- A time-of-flight sensor looks out through a clear visor. No light may cross from emitter to receiver, off the visor or off dust on it. This part prevents that.
- Datum: centre of the visor's ball; up and forward.
- Visor: inner radius 59.2 mm.
- Slot in the plate between them: 7 by 5 mm, centred at up 15.5 mm, narrowing forward by 0.6° a side.
- Chip: 4.9 by 2.5 by 1.56 mm; middle of its face at up 16.4, forward 51.7 mm, tipped down 13.5°. Emitter and receiver are 3 mm apart, side by side; field of view 27°.
- Positions vary by a few tenths of a millimetre. It must not push hard on the chip's solder.
- Indoors, for years; 10,000 a year.

Light leaks through any gap, so the part has to touch both chip and visor whatever the tolerances. That calls for a soft rubber: black silicone, pressed in a mould, which keeps its spring for years.

The front follows the visor's curve but stands 0.5 mm too far forward, so it is always squeezed. The outside is 6.8 by 4.8 mm and slips into the slot with 0.1 mm a side. A hollow in the back, open at the top, fits over the tipped chip and locates the gasket on it.

Two tunnels run through, one each for emitter and receiver, with a 0.7 mm web between them that reaches from chip to visor. They start about 1.7 mm tall at the chip and open to about 3.6 mm at the front. All of that growth is downward, because the beam points down.

The outer walls are about 0.5 mm at the front, about as thin as will mould reliably. The tunnels already trim the edges of the field of view, and thicker walls would trim more.

CAD program (CadQuery, mm):

```python
"""Range gasket. Black silicone, squeezed between the chip and the visor. Emitter and receiver each have a tunnel, so that no light crosses in front of the chip.

x runs across, y is the height over the floor and z points forward; the centre of the visor's ball is at y = 280.5."""

import math
import cadquery as cq

RIB_DRAFT = 0.6
PLAY = 0.1  # a side, between mouldings that are fixed to each other
VISOR_H = 280.5
VISOR_R = 61
VISOR_T = 1.8
BROW_H, BROW_W, BROW_TALL = 296, 7, 5
CHIP_W = 4.9
CHIP_TALL = 2.5
CHIP_PUPILS = 3
BEAM = 27
RANGER_UP, RANGER_AT, RANGER_DIP = 0.9, 51.7, BEAM / 2  # it looks down, so that its field reaches from level to the floor 580 ahead
GASKET_BACK, GASKET_WALL, GASKET_WEB, GASKET_PRESS, PUPIL_ROOM = 50.6, 0.55, 0.7, 0.5, 1.3


def rounded(width, height, radius):
    return cq.Sketch().rect(width, height).vertices().fillet(radius)


def brow_slot(grow):
    return (
        cq.Workplane("XY", origin=(0, BROW_H, GASKET_BACK))
        .placeSketch(rounded(BROW_W + 2 * grow, BROW_TALL + 2 * grow, 0.6 + grow))
        .extrude(VISOR_R - GASKET_BACK, taper=RIB_DRAFT)
    )


RANGER = cq.Location((0, BROW_H + RANGER_UP, RANGER_AT), (RANGER_DIP, 0, 0))  # on the chip's face, z along the beam


def chip_room(play):
    """The hollow in the gasket's back, open above."""
    low = BROW_H + RANGER_UP - CHIP_TALL / 2 * math.cos(math.radians(RANGER_DIP)) - play
    behind_face = cq.Workplane(cq.Plane(RANGER)).rect(18, 18).extrude(-9)
    return (
        cq.Workplane("XY", origin=(0, low, GASKET_BACK - 1))
        .box(CHIP_W + 2 * play, BROW_H + BROW_TALL - low, VISOR_R - GASKET_BACK + 1, centered=(True, False, False))
        .intersect(behind_face)
    )


top, side = BROW_H + BROW_TALL / 2 - PLAY - GASKET_WALL, BROW_W / 2 - PLAY - GASKET_WALL
mouth, low = BROW_H + RANGER_UP - PUPIL_ROOM / 2, BROW_H - BROW_TALL / 2 + PLAY + GASKET_WALL


def tunnel_section(z, bottom, outer):
    return rounded(outer - GASKET_WEB / 2, top - bottom, 0.3).moved(
        cq.Location(((outer + GASKET_WEB / 2) / 2, (top + bottom) / 2, z))
    )


ball = cq.Workplane("XY", origin=(0, VISOR_H, 0)).sphere(VISOR_R - VISOR_T + GASKET_PRESS)
tunnel = (
    cq.Workplane("XY")
    .placeSketch(
        tunnel_section(RANGER_AT - 0.4, mouth, (CHIP_PUPILS + PUPIL_ROOM) / 2),
        tunnel_section(VISOR_R - 2.7, low, side),
    )
    .loft(ruled=True)
)

result = (
    brow_slot(-PLAY)
    .intersect(ball)
    .cut(chip_room(0.05))
    .cut(tunnel)
    .cut(tunnel.mirror("YZ"))
)
```
